This spring keeps the safety latch of a rope hook shut. The latch is a sheet channel, 10.4 mm wide inside, that turns on a 5 mm rivet through a 2.8 mm thick lug in its middle. Datum is the rivet's axis.

When shut, the inner face of the latch's back is 5.7 mm to one side of the axis. The hook's shank offers a rest on the other side, about 6 mm from the axis and 12 mm along the latch. The latch folds 47 degrees toward the shank to let a ring in.

It should shut with 70 N·mm, about 3 N at the finger. The spring should push evenly on both sides of the lug and need no fixing of its own. Expect rain, splashes and grit. 60,000 a year.

Between the lug and each side of the channel there is 3.8 mm of room, so I put one coil on each side and join them with a bridge. The result is a double torsion spring bent from one 0.8 mm spring steel wire, zinc-coated against the rain. The rivet holds it.

Each coil is wound with about 3.3 turns at 0.86 mm pitch and fills 3.7 mm of that room. The pitch leaves room for the quarter turn that the coil gains by the time the latch is folded. Its 6.4 mm inside diameter has then shrunk to 5.9 mm, which still leaves space round the rivet.

The inner legs lie along the latch's back, and the bridge rests on the shank. The legs end 11.5 mm from the axis and the bridge is at 13.7 mm, so they pass each other when the latch folds.

Shut, each coil gives 35 N·mm, about 700 MPa in the wire. Folding 47 degrees adds some 40 N·mm, for about 1,500 MPa. That is high, so it needs a life test.

The program draws the spring unloaded, as it is wound. Wound to the shape that it has in the shut latch, it would not push at all when shut. At some 49 N·mm per radian, 35 N·mm takes 41 degrees, so each coil is wound with its two legs 61 degrees apart, 41 more than in the shut latch.

CAD program (CadQuery, mm):

```python
"""Latch spring. A coil on each side of the lug. Their inner legs lie in the latch, and the bridge between the outer ones on the shank.
Drawn unloaded, as it is wound; the shut latch holds the legs of each coil 41 degrees closer together."""

from math import cos, radians, sin
import cadquery as cq


def polar(r, angle):
    return cq.Vector(r * cos(radians(angle)), r * sin(radians(angle)), 0)


LUG_T = 2.8
COIL_WIRE, COIL_MEAN_R, COIL_PITCH, COIL_START, COIL_WRAP = 0.8, 3.62, 0.86, 9.5, 1199  # in the shut latch: radius 3.5, pitch 0.83, wrap 1240
COIL_LEGS, COIL_BEND = (11, 13.2), 1.6
COIL_IN = (LUG_T + COIL_WIRE) / 2 + 0.08
COIL_OUT = COIL_IN + COIL_PITCH * COIL_WRAP / 360

coil = cq.Wire.makeHelix(
    COIL_PITCH, COIL_OUT - COIL_IN, COIL_MEAN_R, center=cq.Vector(0, 0, COIL_IN)
).rotate(cq.Vector(0, 0, 0), cq.Vector(0, 0, 1), COIL_START - 90)
coil_start, coil_end = coil.startPoint(), coil.endPoint()

leg_end = coil_start - polar(COIL_LEGS[0], COIL_START)
leg = cq.Edge.makeLine(leg_end, coil_start)
corner = coil_end + polar(COIL_LEGS[1], COIL_START + COIL_WRAP)
bridge = cq.Wire.makePolygon(
    [coil_end, corner, corner - cq.Vector(0, 0, COIL_OUT)]
).fillet(COIL_BEND)
path = cq.Wire.assembleEdges([leg, *coil.Edges(), *bridge.Edges()])

result = (
    cq.Workplane(cq.Plane(origin=leg_end, normal=polar(1, COIL_START)))
    .circle(COIL_WIRE / 2)
    .sweep(path, isFrenet=True, transition="transformed")
    .mirror("XY", union=True)
)
```
